Two inductive sensors have to hang well below a carriage and look sideways at a passing target. Design the arm that holds them. Datum: middle of its top end, x across, z up, the target on the +y side.

The top end butts against a plate, which brings two M5 screws at x ±14, standing 10 out, and two 4 mm dowels at x ±5, standing 5 out. The washers of the plate's own bolts start at x ±22.

Sensor axes: M18x1 at x 7, z −81; M12x1 at x −7.5, z −113. Each has two nuts 4 thick, 24 and 17 across flats. The fitter sets each gap with one spanner, and the target side is hard to reach.

Someone may knock the lower end with 100 N along y, 118 below the top. Damp, wiped daily. 50 a year.

A flat bar, 40 × 10, does it. It clears the washers by 2 mm and leaves room to drill and tap the top end. The knock gives 11.8 N·m at the root. Counting only the 22 mm of width beside the four holes, that is 11,800 / (22 × 10² / 6) = 32 MPa, low for 6061.

The nuts on the target side sit in hexagonal pockets, 5 and 3 deep, which stop them from turning. One spanner on the other side then sets each gap. The larger pocket's corner breaks through the arm's edge, so a 10 mm notch cuts back the thin lips there and leaves them 1.6 mm thick. A 6 mm notch would leave only 0.4 mm.

The sensor holes are plain, 18.5 and 12.5. A length of 128 leaves about 5 mm under the lower pocket, and the lower corners are rounded to 10.

It is milled on both sides from flat bar, then drilled, reamed and tapped on end. Anodised for the wiping.

The part in build123d (millimetres):

```python
"""Arm. The origin is the middle of the end that butts against the adapter plate."""

import math
from collections import namedtuple
from build123d import *

Thread = namedtuple("Thread", "d pitch clear")
M5 = Thread(5, 0.8, 5.5)
M12_FINE = Thread(12, 1, 12.5)
M18_FINE = Thread(18, 1, 18.5)
LEAD_IN = 0.3  # chamfer at the mouth of every seat and tapped hole
DRILL_POINT = 140
TAP_RUN_OUT = 2  # pitches of drilled hole beyond a blind thread
REAM_STOCK, REAM_RUN_OUT = 0.2, 1
DOWEL_D = 4
DOWEL_HOLE = 5.5
FLANGE_SPAN = 60
FLANGE_BAR = 32
FLANGE_TONGUE = 30
FLANGE_R = 5
FLANGE_INSIDE_R = 2
KNOB_A = 35
KNOB_CHAMFER = 2.3
KNOB_R = 0.5
ARM_L = 128
ARM_W = 40
ARM_T = 10
ARM_R = 10
ARM_SCREW_X, ARM_DOWEL_X, ARM_TAP = 14, 5, 12
POCKET_PLAY, POCKET_R = 0.8, 2.5
NOTCH_W = 10  # leaves the lips at the large pocket's corner 1.6 thick
Sensor = namedtuple("Sensor", "thread x drop rear face nut_af nut_turn pocket led_turn")
LARGE = Sensor(M18_FINE, 7, 81, 4, 49, 24, 0, 5, -30)
SMALL = Sensor(M12_FINE, -7.5, 113, 16, 51, 17, 30, 3, 30)  # its face stands 1.5 from the target's narrow edge, which it senses to 2.4 (1.9 assured)
TARGET_L = 60
TARGET_HEAD_H = 28
STEM_W = 7
TARGET_HEAD_W = 36
TARGET_INSIDE_R = 1
UP = (0, 0, 1)
NEAR = (0, -1, 0)
SIDES = (-1, 1)
HANGING = (Align.CENTER, Align.CENTER, Align.MAX)
ARM_SCREWS = [(i * ARM_SCREW_X, 0, 0) for i in SIDES]
ARM_DOWELS = [(i * ARM_DOWEL_X, 0, 0) for i in SIDES]
FLANGE_HALF = [(FLANGE_TONGUE / 2, -FLANGE_SPAN / 2, FLANGE_R), (FLANGE_TONGUE / 2, -FLANGE_BAR / 2, FLANGE_INSIDE_R), (FLANGE_SPAN / 2, -FLANGE_BAR / 2, FLANGE_R),
               (FLANGE_SPAN / 2, FLANGE_BAR / 2, FLANGE_R), (FLANGE_TONGUE / 2, FLANGE_BAR / 2, FLANGE_INSIDE_R), (FLANGE_TONGUE / 2, FLANGE_SPAN / 2, FLANGE_R)]
KNOB_FLAT = KNOB_A - 2 * KNOB_CHAMFER
KNOB_HALF = [(KNOB_FLAT / 2, -KNOB_A / 2, KNOB_R), (KNOB_A / 2, -KNOB_FLAT / 2, KNOB_R), (KNOB_A / 2, KNOB_FLAT / 2, KNOB_R), (KNOB_FLAT / 2, KNOB_A / 2, KNOB_R)]
TARGET_HALF = [(STEM_W / 2, -TARGET_L, 0), (STEM_W / 2, -TARGET_HEAD_H, TARGET_INSIDE_R), (TARGET_HEAD_W / 2, -TARGET_HEAD_H, 0), (TARGET_HEAD_W / 2, 0, 0)]
ARM_HALF = [(ARM_W / 2, -ARM_L, ARM_R), (ARM_W / 2, 0, 0)]
FLANGE_OUTLINE, KNOB_OUTLINE, TARGET_OUTLINE, ARM_OUTLINE = (half + [(-u, v, r) for u, v, r in reversed(half)]
                                                             for half in (FLANGE_HALF, KNOB_HALF, TARGET_HALF, ARM_HALF))


def facing(way, points):
    """Places for holes in a face that looks that way."""
    return Locations(*[Plane(p, z_dir=way).location for p in points])


def point_length(d):
    return d / 2 / math.tan(math.radians(DRILL_POINT / 2))


def drilled(d, depth):
    """A blind hole that ends in the drill's point."""
    Hole(d / 2, depth)
    with Locations((0, 0, -depth)):
        Cone(0, d / 2, point_length(d), align=HANGING, mode=Mode.SUBTRACT)


def seat(d, depth):
    """A hole with a lead-in."""
    CounterSinkHole(d / 2, d / 2 + LEAD_IN, depth, 90)


def tapped(thread, depth):
    drilled(thread.d - thread.pitch, depth + TAP_RUN_OUT * thread.pitch)
    seat(thread.d, depth)


def reamed(d, depth):
    drilled(d - REAM_STOCK, depth + REAM_RUN_OUT)
    seat(d, depth)


def rounded(corners, plane):
    """A sketch from corners (u, v, radius)."""
    with BuildSketch(plane) as sketch:
        Polygon(*[c[:2] for c in corners], align=None)
        for u, v, r in corners:
            if r:
                fillet(sketch.vertices().sort_by_distance((u, v, 0))[0], r)
    return sketch.sketch


def nut_pocket(sensor):
    reach = (sensor.nut_af + POCKET_PLAY) / math.sqrt(3)
    turns = [math.radians(sensor.nut_turn + 60 * k) for k in range(6)]
    return [(sensor.x + reach * math.cos(a), -sensor.drop + reach * math.sin(a), POCKET_R) for a in turns]


rear = Plane.XZ.offset(-ARM_T / 2)
with BuildPart() as arm:
    extrude(rounded(ARM_OUTLINE, rear), amount=ARM_T)
    for sensor in (LARGE, SMALL):
        with facing(NEAR, [(sensor.x, -ARM_T / 2, -sensor.drop)]):
            seat(sensor.thread.clear, ARM_T)
        extrude(rounded(nut_pocket(sensor), rear), amount=sensor.pocket, mode=Mode.SUBTRACT)
    with BuildSketch(rear):
        with Locations((ARM_W / 2, -LARGE.drop)):
            Rectangle(NOTCH_W, NOTCH_W)
    extrude(amount=LARGE.pocket, mode=Mode.SUBTRACT)
    with facing(UP, ARM_SCREWS):
        tapped(M5, ARM_TAP)
    with facing(UP, ARM_DOWELS):
        reamed(DOWEL_D, DOWEL_HOLE)

result = arm.part
```
